- Hold two lithium pouch cells and their protection board in a pack that slides under a small drone. The pack is also what the aircraft's rear stands on.
- Datum: front end of the case, on the centreline, at the joint with its lid; the lid closes the top.
- Cells: 30 × 69 × 4.8 mm each, with edges rounded to 1.2 mm, stacked flat. Leave 0.5 mm above them for swelling.
- Board: 26 mm wide, 0.8 mm thick, upright behind the cells. A foam pad between them is right when squeezed to 1.4 mm.
- Guide lips on the aircraft stand 32.9 mm apart. The lid has room for 75 mm of length.
- The floor is 12.15 mm below the datum. The aircraft weighs 154 g, and its front feet stand 2.5 mm ahead of the datum.
- It must not feed a fire if a cell fails.
- 100,000 a year.

A cell fault decides the material: PC-ABS V0, which puts itself out. The grade must be rated V-0 at 0.75 mm; a rating at 1.5 mm doesn't cover walls this thin. The form is a plain tub, injection moulded with one degree of draft on its walls and no slides.

Walls are 0.95 mm. The outside is 32.4 mm wide at the top, which leaves 0.25 mm to each guide lip, and 74.6 mm long. Inside, the walls are still 30.1 mm apart at the floor after draft, and the corners there have a 1.05 mm radius, tighter than the cells' 1.2 mm edges, so the 30 mm cells go in. The tub is 11.1 mm deep. Less the floor and 9.6 mm of cells, 0.55 mm is left for swelling and for the glue under each cell.

Two ribs on the rear wall, 11.5 mm each side, hold the board against the foam, so cells and board can't rattle fore and aft. Their tops slope back to guide the board in. Glue holds the lower cell to the floor and the upper cell to the lower, as the space above them is open. It must be thin: two layers of 0.05 mm would leave only 0.45 mm for swelling, under the 0.5 mm needed. Use double-sided tape 0.02 mm thick, which leaves 0.51 mm.

The ribs are 9 mm high, and with upright sides they could drag in the mould. Each side is tapered by half a degree, which takes the ribs from 1 mm wide at the floor to 0.84 mm at the top.

Two feet under the tail, 67.6 mm aft, reach the floor about 1 mm below the tub. With the front feet they give a long stance. They are cored from inside so the floor doesn't sink.

CAD program (FreeCAD, mm):

```python
"""Battery case, drawn in its place in the aircraft: the brief's datum is at (0, -17.6, 12.15), Y points aft, and the feet stand on Z = 0."""

import math

import FreeCAD as App
import Part
from FreeCAD import Vector

WALL = 1.0
DUCT_Z = 14.5
FOOT = (9.4, -20.1, 3.5)
SEAT_Z = DUCT_Z - WALL
SLIDE_PLAY = 0.25
PACK_Y = (-17.6, 57)
PACK_Z = (1.05, SEAT_Z - SLIDE_PLAY)
PACK_X = 16.2
PACK_WALL = 0.95
PACK_LID = 1.1
CELL = (30, 69, 4.8)  # two of them leave 0.55 under the lid to swell into
CELL_PAD = (26, 9, 1.4)
PACK_BOARD_T = 0.8


def post(x, y, z0, z1, d0, d1):
    """An upright round body, d0 across at z0 and d1 at z1."""
    return Part.makeCone(d0 / 2, d1 / 2, abs(z1 - z0), Vector(x, y, z0), Vector(0, 0, z1 - z0))


def prism(corners, way):
    points = [Vector(*c) for c in corners]
    return Part.Face(Part.makePolygon(points + points[:1])).extrude(Vector(*way))


def pack_outline(inset, radius, z):
    """The pack's rounded rectangle at height z, drawn in by inset."""
    x = PACK_X - inset - radius
    y0, y1 = PACK_Y[0] + inset + radius, PACK_Y[1] - inset - radius
    centres = [(x, y1), (-x, y1), (-x, y0), (x, y0)]
    arcs = [
        Part.makeCircle(radius, Vector(cx, cy, z), Vector(0, 0, 1), 90 * i, 90 * i + 90)
        for i, (cx, cy) in enumerate(centres)
    ]
    edges = []
    for i, arc in enumerate(arcs):
        following = arcs[(i + 1) % 4]
        edges += [arc, Part.makeLine(arc.Vertexes[-1].Point, following.Vertexes[0].Point)]
    return Part.Wire(edges)


def pack_body(depth):
    z0, z1 = PACK_Z[0] + depth, PACK_Z[1] - PACK_LID
    draft = (z1 - z0) * math.tan(math.radians(1))
    bottom = pack_outline(depth + draft, 2.5 - depth - draft, z0)
    top = pack_outline(depth, 2.5 - depth, z1)
    body = Part.makeLoft([bottom, top], True, True)
    return body.makeFillet(2 - depth, [e for e in body.Edges if abs(e.CenterOfMass.z - z0) < 0.01])


PACK_FEET = [(side * 9.5, 50) for side in (-1, 1)]
CELL_Y = PACK_Y[0] + PACK_WALL + 0.35 + CELL[1] / 2
CELL_END = CELL_Y + CELL[1] / 2
PACK_BOARD_Y = CELL_END + CELL_PAD[2]

case = pack_body(0)
case = case.multiFuse([post(x, y, PACK_Z[0] + 0.3, 0, FOOT[2], FOOT[2] - 0.7) for x, y in PACK_FEET]).removeSplitter()
case = case.cut(pack_body(PACK_WALL))
for x, y in PACK_FEET:
    case = case.cut(post(x, y, 0.9, 5, 1.2, 1.6))
for side in (-1, 1):  # the foam pad presses the protection board against two ribs
    back = PACK_BOARD_Y + PACK_BOARD_T
    sides = prism([(side * 11.5 + x, back - 1, z) for x, z in ((-0.517, 0), (0.517, 0), (0.412, 12), (-0.412, 12))], (0, 4, 0))  # half a degree of draft each
    rib = prism([(side * 11.5 - WALL, y, z) for y, z in ((back, 1), (back + 0.08, 10), (back + 0.6, 11), (PACK_Y[1], 11), (PACK_Y[1], 1))], (2 * WALL, 0, 0))
    case = case.fuse(rib.common(sides).common(pack_body(PACK_WALL / 2)))

result = case.removeSplitter()
Part.show(result)
```
